Operators clamp parts to a granite measuring table with screws. Stone can't hold a thread, so this part provides it.

What it has to do:
- Offer an M8 thread, open at the top, for clamp screws tightened to 8 N m, and for a post whose M8 stud reaches 16 mm below the table's surface.
- Stay below the surface, so that parts and posts rest on the stone.
- Sit in granite 275 mm thick, at 250 mm pitch in a four by four pattern.
- Resist coolant and cleaning fluid, since it can't be replaced easily.

At 16 a table, 1920 are needed a year.

Tightening M8 to 8 N m pulls with about 8/(0.2 × 0.008) = 5 kN. I bond the insert into a drilled hole, because an expanding sleeve would wedge the stone apart. With 14 mm diameter and 30 mm length the bond carries 5,000/(π × 14 × 29) = 4 MPa. Two grooves, 3 mm wide and 0.8 deep, fill with adhesive and key the insert against pulling out.

The thread is 20 mm deep, so the 16 mm stud can't bottom. The tapping drill runs on to just under 24 mm and leaves a closed end, which keeps adhesive out of the thread.

Stainless 303 resists the coolant and turns freely, which counts at nearly two thousand a year. Both ends have 0.5 mm chamfers, and the part is passivated. It is set 0.5 mm below the surface.

The model, in build123d:

```python
"""Table insert."""

from build123d import *

INSERT_D = 14
INSERT_L = 30
PITCH = {3: 0.5, 4: 0.7, 5: 0.8, 6: 1, 8: 1.25, 10: 1.5, 16: 2, 20: 2.5}
STANDING = (Align.CENTER, Align.CENTER, Align.MIN)
CUT = Mode.SUBTRACT


def rod(d, z0, z1, places=(Pos(),), mode=Mode.ADD):
    """Cylinders from z0 to z1 along the axes of places."""
    with Locations(*[p * Pos(0, 0, z0) for p in places]):
        Cylinder(d / 2, z1 - z0, align=STANDING, mode=mode)


def sink(places, d, start, end):
    """Holes from start to end below each place."""
    rod(d, -end, -start, places, CUT)


def tap(places, d, start, end, pitch=None):
    """Threads to that depth, with the tapping drill three pitches deeper."""
    pitch = pitch or PITCH[d]
    sink(places, d, start, end)
    sink(places, d - pitch, end, end + 3 * pitch)


def sketch(plane, *corners, radius=0, grow=0):
    """A polygon, moved outward by grow and then rounded."""
    with BuildSketch(plane) as s:
        Polygon(*corners, align=None)
        if grow:
            offset(amount=grow, kind=Kind.INTERSECTION)
        if radius:
            fillet(s.vertices(), radius)
    return s.sketch


def box_corners(u0, u1, v0, v1):
    return (u0, v0), (u1, v0), (u1, v1), (u0, v1)


def turn(*corners, mode=Mode.ADD):
    """Revolves a profile of (radius, z) about z."""
    revolve(sketch(Plane.XZ, *corners), Axis.Z, mode=mode)


r = INSERT_D / 2
with BuildPart() as p:
    turn((0, -INSERT_L), (r - 0.5, -INSERT_L), (r, 0.5 - INSERT_L), (r, -0.5), (r - 0.5, 0), (0, 0))
    for z in (-10, -20):  # keys for the adhesive
        turn(*box_corners(r - 0.8, r, z - 1.5, z + 1.5), mode=CUT)
    tap([Pos()], 8, 0, 20)  # M8 x 1.25 clamping thread

result = p.part
```
